The upper works of a probe positioner turn by hand on this part, which is fixed to a sliding table.

Datum: the swivel axis, and the face that the foot turns on.

- Table below: a pilot bore of 10 mm, 1.7 mm deep, and four M3 threads at (±6.8, ±11.5) mm. The table is 37 mm wide.
- Foot above: 36 mm across, with an 18 mm bore 14.5 mm deep. It bears on a rim from 30 to 36 mm.
- Lock in the foot: a 45° cone with a 2 mm flat tip pushes inward, 9 mm above the face, with 540 N by hand and twice that with a key. It must pull the foot down.
- Between table and foot there is room for up to 4 mm.
- The foot has a 5° scale at its back, which needs a mark to be read against.
- Hold 2 N m in plan. Saline and alcohol. 150 a year.

Everything that matters here is round and concentric, so the spigot is turned from 303 stainless, which needs no plating on its running faces.

A 36 mm flange, 3 mm thick, matches the foot's rim. Above it the spigot is 17.93 mm across, 0.07 mm under the bore, and 14 mm high, so it stops 0.5 mm short of the bore's end and the foot rests on its rim. A 9.93 mm pilot centres it in the table.

The groove is a 90° V with a flat root at radius 7 mm. Its centre lies 8.7 mm above the face, 0.3 mm below the lock, so the cone meets only the upper flank and draws the foot down.

Four countersunk M3 screws hold the flange. Their 7.2 mm sinks reach under the foot's rim, so they are wide enough to bring the heads below the face. An index line at the back of the flange reads the foot's scale.

The part in CadQuery (millimetres):

```python
"""Swivel spigot. z = 0 is its seat on the table; the face that the foot turns on lies at z = 3."""

from math import radians, tan
import cadquery as cq

LEAD_IN = 0.3
EDGE = 0.5
CLEARANCE = {2: 2.2, 2.5: 2.7, 3: 3.2, 4: 4.3}  # ISO 273 fine
ENGRAVER = 60
TICK_W = 0.15
FOOT_D = 36
FLANGE_H = 3
SPIGOT_D, SPIGOT_H, SPIGOT_PLAY, PILOT_D, PILOT_L = 18, 17, 0.07, 10, 1.4
SPIGOT_SCREWS = (6.8, 11.5)
SPIGOT_SINK = 7.2
SWIVEL_LOCK_Z, VEE_ROOT, VEE_FLAT, VEE_DROP = 12, 7, 1.6, 0.3  # the groove lies low, so the cone of the lock pulls the foot down


def half_section(*steps):
    """Half the section of a round piece in the XZ plane, from (diameter, z) corners, closed along the axis."""
    points = [(0, steps[0][1]), *[(d / 2, z) for d, z in steps], (0, steps[-1][1])]
    return cq.Workplane("XZ").polyline(points).close()


def land(d, z0, z1, edge0=0, edge1=0):
    """Corners of one diameter from z0 up to z1, with its chamfers."""
    low = [(d - 2 * edge0, z0), (d, z0 + edge0)] if edge0 else [(d, z0)]
    return low + ([(d, z1 - edge1), (d - 2 * edge1, z1)] if edge1 else [(d, z1)])


def engraved(d, z, ticks, way=1):
    """V lines along a round face from its edge at z, each by angle and length."""
    depth = TICK_W / 2 / tan(radians(ENGRAVER / 2))
    vee = [(d / 2 - depth, 0), (d / 2 + depth, -TICK_W), (d / 2 + depth, TICK_W)]
    return [
        cq.Workplane("XY", origin=(0, 0, z)).polyline(vee).close().extrude(way * length).rotate((0, 0, 0), (0, 0, 1), a)
        for a, length in ticks
    ]


def vee_groove(d, z, root, flat):
    """Corners of a 90 degree groove at z in a diameter d; root is a radius."""
    reach = flat / 2 + d / 2 - root
    return [(d, z - reach), *land(2 * root, z - flat / 2, z + flat / 2), (d, z + reach)]


SPIGOT_VEE = vee_groove(SPIGOT_D - SPIGOT_PLAY, SWIVEL_LOCK_Z - VEE_DROP, VEE_ROOT, VEE_FLAT)
SPIGOT_OUTLINE = [
    *land(PILOT_D - SPIGOT_PLAY, -PILOT_L, 0, LEAD_IN),
    *land(FOOT_D, 0, FLANGE_H),
    (SPIGOT_D - SPIGOT_PLAY, FLANGE_H),
    *SPIGOT_VEE,
    *land(SPIGOT_D - SPIGOT_PLAY, 0, SPIGOT_H, 0, EDGE)[1:],
]
SPIGOT_INDEX = [(90, FLANGE_H - 0.5)]

spigot = (
    half_section(*SPIGOT_OUTLINE)
    .revolve(360, (0, 0, 0), (0, 1, 0))
    .copyWorkplane(cq.Workplane("XY", origin=(0, 0, FLANGE_H)))
    .rarray(2 * SPIGOT_SCREWS[0], 2 * SPIGOT_SCREWS[1], 2, 2)
    .cskHole(CLEARANCE[3], SPIGOT_SINK, 90)
)
for tick in engraved(FOOT_D, FLANGE_H, SPIGOT_INDEX, -1):
    spigot = spigot.cut(tick)

result = spigot
```
